- The top frame of a rock hammer's box case. It bolts to the bracket on the arm.
- Datum: the tool's axis; X toward the machine, Y across.
- Case walls below: inner faces at X = -120 and +205 mm and at Y = ±150 mm. The side walls are 20 mm thick, the others 15 mm.
- The hammer's power cell goes in from above with its guide pads on, and needs the full inside of the box.
- Mating plate: eight M24 bolts with 44 mm washers at Y = ±210 mm and X = -150, -30, 90 and 210 mm.
- Ribs 12 mm thick stand under the overhang, midway between the bolts.
- Loads: each bolt tightened to 230 kN; the outer ones see about 104 kN from the tool.
- Needed: 40 a year.

The power cell fills the box, so the flange can't reach inward. It is a frame whose opening of 325 x 300 mm is level with the walls' inner faces, and all eight bolts stand outside.

I cut it from one 25 mm S355 plate by laser and drill the bolt holes. Four welded strips would need four seams in the part that carries the hammer.

The bolts sit 40 mm outside the side walls. An outer bolt has 35 mm of plate to the edge and 60 mm to the middle of the next rib. There 104 kN x 40 mm bends a 95 mm strip of this plate to about 420 MPa, past its yield of 345 MPa. The ribs can't be counted on for the rest: an outer bolt has one on one side only, and its face is 54 mm away, farther than the wall, so most of the moment stays in the strip. As drawn, the plate is therefore too thin at the outer bolts. It must be 30 mm thick, which brings the strip down to about 290 MPa, with the case walls and ribs 5 mm shorter so that the joint keeps its height.

The outside is 490 x 430 mm, which leaves 35 mm from the outer bolts' middles to the edge, more than the 22 mm radius of a washer. The holes are 26 mm. Outer corners have a 25 mm radius, and the opening's corners 15 mm.

The part in FreeCAD (millimetres):

```python
"""Case flange. The tool's axis is at X = -165 here, and Z = 0 is the underside, which lies on the case walls."""

import FreeCAD as App
import Part
from FreeCAD import Vector

JOINT_Y = -215
JOINT_T = 25
JOINT_X = (-350, 80)
JOINT_W = 490
JOINT_BOLTS = [(x, z) for x in (-315, -195, -75, 45) for z in (-210, 210)]
CASE_IN = 150
CASE_WALL_T = 15
CASE_TOP, CASE_BOTTOM, CASE_BACK = JOINT_Y - JOINT_T, -1395, -300
CASE_FRONT = [(-30, CASE_BOTTOM), (-30, -995, 50), (55, -880, 65), (55, CASE_TOP)]
CLEAR = {8: 9, 10: 11, 12: 13.5, 16: 17.5, 20: 22, 24: 26}  # ISO 273 clearance holes


def rounded_box(x0, x1, width, radius):
    box = Part.makeBox(x1 - x0, width, JOINT_T, Vector(x0, -width / 2, 0))
    corners = [e for e in box.Edges if e.BoundBox.ZLength > JOINT_T / 2]
    return box.makeFillet(radius, corners)


def joint_plate():
    plate = rounded_box(JOINT_X[0], JOINT_X[1], JOINT_W, JOINT_T)
    holes = [Part.makeCylinder(CLEAR[24] / 2, JOINT_T, Vector(x, y, 0)) for x, y in JOINT_BOLTS]
    return plate.cut(holes)


back, front = CASE_BACK + CASE_WALL_T, CASE_FRONT[-1][0] - CASE_WALL_T
flange = joint_plate().cut(rounded_box(back, front, 2 * CASE_IN, CASE_WALL_T))

result = flange
Part.show(result)
```
